Fitters open this cover by hand to reach the encoder at the tail of a servo motor that works in coolant spray and takes knocks; 1,500 a year are needed. It closes on a flat machined land 134 mm across, the datum, from which a 100 mm round platform rises 3 mm; four M4 threads, 7.5 mm deep, lie on a 118 mm circle at 45 degrees to the upright. Under it the encoder, 37 mm across, stands 27 mm above the land, and its leads loop out to a radius of 42 mm at up to 21 mm; 76 mm are free behind the land.

A cup that takes knocks and repeats 1,500 times a year pays for a simple steel die, so it is gravity-cast in A356. Draft of 2.5 degrees inside and out lets it leave the die, and the wall is about 4.8 mm round the side and 4.5 mm across the end.

The height of 34 mm leaves 2.5 mm over the encoder. The 96 mm mouth clears the leads.

To come off by hand, the cover must not grip its seal. The O-ring therefore lies round the platform's foot and is squeezed endways, from 2 to 1.5 mm, in a step turned in the rim. A 100.1 mm bore centres the cover on the platform with 0.1 mm of play, and is 3.5 mm deep, so the rim meets the land before the step bottoms.

Four lugs carry the screws outside the seal. M4 × 12 screws through the 6 mm rim reach 6 mm into the threads.

CAD program (CadQuery, mm):

```python
"""Rear cover."""

import math
import cadquery as cq

PILOT_PLAY = 0.1  # a sliding fit on the platform
GLAND_DEPTH = 1.5
GLAND_W = 2.8
LEAD_IN = 0.5
CLEARANCE = {3: 3.4, 4: 4.5, 5: 5.5, 6: 6.6, 8: 9}
CAST_DRAFT, CAST_R = 2.5, 3
CASE_END_AT = 374
PLATFORM_D, PLATFORM_H = 100, 3
OVERALL_AT = 408
COVER_H = OVERALL_AT - CASE_END_AT
COVER_D, COVER_BORE, COVER_END_T, COVER_R, COVER_FOOT_R = 105, 96, 4.5, 8, 2
COVER_RIM_D, COVER_RIM_T = 114, 6
COVER_PCD, COVER_LUG = 118, 12
COVER_SCREW = 4


def polar(r, angle):
    return r * math.cos(math.radians(angle)), r * math.sin(math.radians(angle))


def circle_of(d, count, start=0):
    return [polar(d / 2, start + 360 * k / count) for k in range(count)]


COVER_SPOTS = circle_of(COVER_PCD, 4, 45)


def lean(height, angle=CAST_DRAFT):
    return height * math.tan(math.radians(angle))


def contour(corners):
    """A sketch through corners (r, z); a third number rounds that corner."""
    points = [corner[:2] for corner in corners]
    sketch = cq.Sketch().polygon([*points, points[0]])
    for r, z, *radius in corners:
        if radius:
            sketch = sketch.reset().vertices(cq.selectors.NearestToPointSelector((r, z, 0))).fillet(radius[0])
    return sketch.reset()


def turned(corners):
    return cq.Workplane("XZ").placeSketch(contour(corners)).revolve(360, (0, 0, 0), (0, 1, 0))


def lugged_rim(d, spots, lug):
    return (
        cq.Sketch()
        .circle(d / 2)
        .push(spots)
        .circle(lug / 2)
        .reset()
        .clean()
        .vertices()
        .filter(lambda v: abs(math.hypot(v.X, v.Y) - d / 2) < 0.01 and min(math.dist((v.X, v.Y), spot) for spot in spots) < lug)
        .fillet(2 * CAST_R)
        .reset()
    )


def cover_rim():
    return lugged_rim(COVER_RIM_D, COVER_SPOTS, COVER_LUG)


def cover_dome():
    """The cast cup of the cover, from the rim up the outside and down the inside."""
    end, foot = COVER_H - COVER_END_T, COVER_D / 2 + COVER_FOOT_R + LEAD_IN
    return [(foot, 0), (foot, COVER_RIM_T), (COVER_D / 2, COVER_RIM_T, COVER_FOOT_R), (COVER_D / 2 - lean(COVER_H - COVER_RIM_T), COVER_H, COVER_R), (0, COVER_H), (0, end),
            (COVER_BORE / 2 - lean(end), end, COVER_R - COVER_END_T), (COVER_BORE / 2, 0)]


def cover_seat():
    """The turned steps in its mouth, for the O-ring and the platform."""
    gland, seat, depth = PLATFORM_D / 2 + GLAND_W, (PLATFORM_D + PILOT_PLAY) / 2, PLATFORM_H + LEAD_IN
    return [(gland, 0), (gland, GLAND_DEPTH), (seat, GLAND_DEPTH), (seat, depth), (COVER_BORE / 2 - 1, depth)]


cover = (
    cq.Workplane("XY")
    .placeSketch(cover_rim())
    .extrude(COVER_RIM_T, taper=CAST_DRAFT)
    .cut(cq.Workplane("XY").circle(COVER_BORE / 2 + 1).extrude(COVER_RIM_T))
    .union(turned(cover_dome()))
    .cut(turned([*cover_seat(), (COVER_BORE / 2 - 1, 0)]))
    .cut(cq.Workplane("XY").pushPoints(COVER_SPOTS).circle(CLEARANCE[COVER_SCREW] / 2).extrude(COVER_H))
)

result = cover
```
